Three supply cables enter a plastic hood over the main switch of a 415 V distribution board. Each passes through an opening 22 mm wide that runs from the mounting pan to 51 above it, at 0 and ±35 from the centre line. The cable fills only the upper part. Design the piece that shuts the lower part from inside.

Take the pan's face and the inner face of the hood's end wall as datums. The hood is 109 wide inside at the pan, and each side leans in by 1 degree. Barriers between the phases hang down to 26 above the pan. The lugs are up to 25 wide, lie 30 above the pan and end 13 from the wall. The pan is earthed steel, with M4 threads at ±17.5, 15 from the wall. Allow 200 N towards the pan from a stiff cable. It is dry there, at about 52 °C. Quantity: 3,000 a year.

This is a low insulating wall that has to stand on an earthed pan beside live lugs. A stock angle of glass-polyester, 25 x 25 x 3, has that shape already, so it is only sawn and drilled and needs no mould. GPO-3 also resists tracking.

The upright stands 1 mm from the end wall at its foot. At 25 mm high it leaves 26 mm of each opening for the cable and passes 1 mm under the phase barriers. The length of 106 mm leaves 1.5 mm at each end at the pan.

The upright rests on the pan itself, so a cable's push goes straight down through it: 200 N / (22 x 3 mm) = 3 MPa, if spread over the opening's width. The foot points inwards, under the lugs. Its two 4.5 mm holes lie midway between phases, where the 8 mm screw heads can pass through the 10 mm between the lugs.

The part in FreeCAD (millimetres):

```python
"""Cable sill.

z = 0 is the pan's face. y = 0 is the upright's outer face, 1 mm from the end wall; y runs inwards.
"""

import FreeCAD as App
import Part
from FreeCAD import Vector

PHASE_PITCH = 35
SILL_L = 106
SILL_H = 25
SILL_T = 3
SILL_HOLES = [(s * PHASE_PITCH / 2, 14) for s in (-1, 1)]


def circles(*patterns):
    """Cylinders for holes; each pattern is a diameter and its places."""
    return [
        Part.makeCylinder(d / 2, SILL_T, Vector(x, y, 0))
        for d, places in patterns
        for x, y in places
    ]


corner = Vector(-SILL_L / 2, 0, 0)
sill = Part.makeBox(SILL_L, SILL_H, SILL_T, corner)
sill = sill.fuse(Part.makeBox(SILL_L, SILL_T, SILL_H, corner)).removeSplitter()
sill = sill.cut(circles((4.5, SILL_HOLES)))

result = sill
Part.show(result)
```
